We need a cross-frame for the plywood body of a small petrol aeroplane. It stands just behind the fuel tank and keeps the two walls square and at their distance; no single large force acts on it. Heights are from the belly's inner face, widths from the centreline.

- Walls: inner faces at ±67 mm. Each has two slots, 3.2 mm long fore and aft, 20.2 high and 1.5 deep, centred at heights 33.7 and 123.7.
- Above: a removable cover, whose underside is at 177.6. It slides off sideways over the frame.
- The tank, 64 wide, passes through lengthways at heights 62 to 122 when it is fitted.
- Servo leads pass up to 48 off centre, at heights 95 to 141.

Petrol vapour and engine vibration are present. 100 a year.

The frame has to be stiff in its own plane and open in the middle, so it is a ring. I cut it by laser from 3 mm plywood, which fits the 3.2 mm slots and needs no tooling.

The outside is 134 mm wide and 177.5 high. That leaves 0.1 mm under the cover, so the cover slides across and still has support. The tabs have 0.1 mm of play up or down in their slots, which can use up this gap: once the glue is dry, sand the frame's top edge wherever the cover catches. Two tabs a side, 20 mm high, stand out 1.5 mm and fill the wall slots. They set the frame's height and squareness while the glue dries.

The rim is 14 mm wide all round. This leaves an opening of 106 × 149.5 mm: the tank passes with 21 mm to spare on each side, and the leads at 48 mm clear the edge by 5. The inner corners have a 14 mm radius, because a ring that is pushed out of square bends most at its corners.

CAD program (CadQuery, mm):

```python
"""Tank former."""

import math
import cadquery as cq

SKIN, WALL = 2, 1.5  # birch plywood of belly and covers, and of the sides
DOUBLER = 1.5
PLY = 3  # formers, trays and pads
GLUE = 0.1  # here the gap under the cover
NOSE_X = 218
TAIL_X = -1165
HALF = 70
INNER = HALF - WALL - DOUBLER
TOP = [(NOSE_X, 403), (110, 422, 400), (-120, 439, 1400), (TAIL_X, 405)]
BELLY = [(TAIL_X, 320), (-50, 246, 500), (NOSE_X, 268)]
FORMER_X = {"tank": -11.5, "spar": -99.5, "bay": -285.5}  # tabbed into the doublers
FORMER_RIM, TAB, TAB_Z = 14, 20, (285, 375)


def course(corners, inset=0.0):
    """A line that turns left at its corners (x, y, radius), moved inward by inset: its start, three points of each arc, its end."""
    points = [cq.Vector(*corner[:2]) for corner in corners]
    ways = [(b - a).normalized() for a, b in zip(points, points[1:])]
    inward = [cq.Vector(-way.y, way.x) for way in ways]
    arcs = []
    for k, (_, _, radius) in enumerate(corners[1:-1]):
        lead = radius * math.tan(ways[k].getAngle(ways[k + 1]) / 2)
        centre = points[k + 1] - ways[k] * lead + inward[k] * radius
        arcs.append([centre - n * (radius - inset) for n in (inward[k], (inward[k] + inward[k + 1]).normalized(), inward[k + 1])])
    ends = []
    for k in (0, -1):
        moved = points[k] + inward[k] * inset
        ends.append(moved + ways[k] * ((points[k].x - moved.x) / ways[k].x))
    return ends[0], arcs, ends[1]


def height(corners, x, inset=0.0):
    """Where such a line passes x."""
    start, arcs, end = course(corners, inset)
    for (a, m, b), corner in zip(arcs, corners[1:]):
        if min(a.x, b.x) <= x <= max(a.x, b.x):
            radius = corner[2] - inset
            centre = m + ((a + b) * 0.5 - m).normalized() * radius
            return centre.y + math.copysign(math.sqrt(radius**2 - (x - centre.x) ** 2), m.y - centre.y)
    flats = list(zip([start] + [arc[2] for arc in arcs], [arc[0] for arc in arcs] + [end]))
    a, b = min(flats, key=lambda flat: abs(x - flat[0].x) + abs(x - flat[1].x) - abs(flat[0].x - flat[1].x))
    return a.y + (b.y - a.y) * (x - a.x) / (b.x - a.x)


def former_place(x):
    return cq.Vector(x, 0, max(height(BELLY, x + end * PLY / 2, SKIN) for end in (-1, 1)))


def former_height(x, inset=SKIN):
    return min(height(TOP, x + end * PLY / 2, inset) for end in (-1, 1)) - former_place(x).z


x = FORMER_X["tank"]
inset = SKIN + GLUE

high, foot = former_height(x, inset), former_place(x).z
tabs = (
    cq.Workplane("YZ")
    .pushPoints([(0, z - foot) for z in TAB_Z])
    .rect(2 * (INNER + DOUBLER), TAB)
    .extrude(PLY / 2, both=True)
)
window = (
    cq.Workplane("YZ")
    .center(0, high / 2)
    .rect(2 * (INNER - FORMER_RIM), high - 2 * FORMER_RIM)
    .extrude(PLY, both=True)
    .edges("|X")
    .fillet(FORMER_RIM)
)
former = (
    cq.Workplane("YZ")
    .center(0, high / 2)
    .rect(2 * INNER, high)
    .extrude(PLY / 2, both=True)
    .union(tabs)
    .cut(window)
)

result = former
```
